- Clamps one end of a chest band flat against a plate of a wearable yoke.
- The band is 2 mm thick and lies on the plate's front face. Datum: a line 0.3 mm above the band's straight upper edge, y up, x along it, z forward from the plate.
- Three M3 threads in the plate, through holes in the band, at x = −12, 0 and 12, y = −6.
- Above y = 0 the plate is bare for at least 20 mm.
- A strap pulls the band with up to 120 N, in the plane of the plate.
- The band's cut upper edge mustn't catch sleeves at the clip.
- Left and right ends are mirror images; 10 clips a year in all.

I want one piece that spreads three screws' grip and hides the band's edge. It is milled from 6061 plate: at ten a year that needs no tool, and the step comes out exact. The block is 36 mm long and 27 mm high.

A rebate 2 mm deep and 11 mm high takes the band. Above it a 16 mm heel stands on the plate and closes off the cut edge. The toe over the band is 3 mm thick, with three 3.4 mm holes 5 mm from its lower edge. Heel and toe share one flat front, 5 mm above the plate, on which the screw heads sit. Along the step runs a rib 4 mm wide and 2.5 mm high, 6 mm from the holes' centres, so a 5.7 mm head clears it.

The clip is symmetrical about its middle hole, so the same piece serves left and right. Tumbling takes off the sharp edges.

CAD program (build123d, mm):

```python
"""Band clip. Its heel stands on the shoulder plate, and its toe clamps the band."""

from build123d import *

CLEAR = {2: 2.2, 2.5: 2.7, 3: 3.4, 4: 4.5, 5: 5.5}
CLIP_W = 36
CLIP_UP = 16
CLIP_DOWN = 11
CLIP_T = 5
CLIP_RIB = (4, 2.5)
CLIP_HOLES = [(x, -6) for x in (-12, 0, 12)]
BAND_T = 2


def on_top(points, z=0):
    return [Pos(x, y, z) for x, y in points]


def within(frame, places, out=0):
    """The places as seen from outside the frame, moved out along their own z."""
    return [frame * p * Pos(0, 0, out) for p in places]


def block(x, y, z, mode=Mode.ADD):
    with Locations((sum(x) / 2, sum(y) / 2, sum(z) / 2)):
        Box(*(abs(b - a) for a, b in (x, y, z)), mode=mode)


def pegs(places, d, z0, z1, mode=Mode.ADD):
    with Locations(*within(Pos(), places, (z0 + z1) / 2)):
        Cylinder(d / 2, abs(z1 - z0), mode=mode)


def bores(places, d, depth, above=0):
    pegs(places, d, above, -depth, Mode.SUBTRACT)


def outline(points, r=0):
    with BuildSketch() as sketch:
        with BuildLine():
            Polyline(*points, close=True)
        make_face()
        if r:
            fillet(sketch.vertices(), r)
    return sketch.sketch


def prism(sketch, z0, z1, mode=Mode.ADD, on=Plane.XY):
    extrude(on.offset(z0) * sketch, z1 - z0, dir=on.z_dir, mode=mode)


def oblong(x, y, r):
    return outline([(x[0], y[0]), (x[1], y[0]), (x[1], y[1]), (x[0], y[1])], r)


def clip_outline():
    return oblong((-CLIP_W / 2, CLIP_W / 2), (-CLIP_DOWN, CLIP_UP), 1.5)


with BuildPart() as clip:
    prism(clip_outline(), 0, CLIP_T + CLIP_RIB[1])
    block((-CLIP_W, CLIP_W), (-CLIP_DOWN, 0), (0, BAND_T), Mode.SUBTRACT)
    for y in ((-CLIP_DOWN, 0), (CLIP_RIB[0], CLIP_UP)):
        block((-CLIP_W, CLIP_W), y, (CLIP_T, CLIP_T + CLIP_RIB[1]), Mode.SUBTRACT)
    bores(on_top(CLIP_HOLES, CLIP_T), CLEAR[3], CLIP_T)

result = clip.part
```
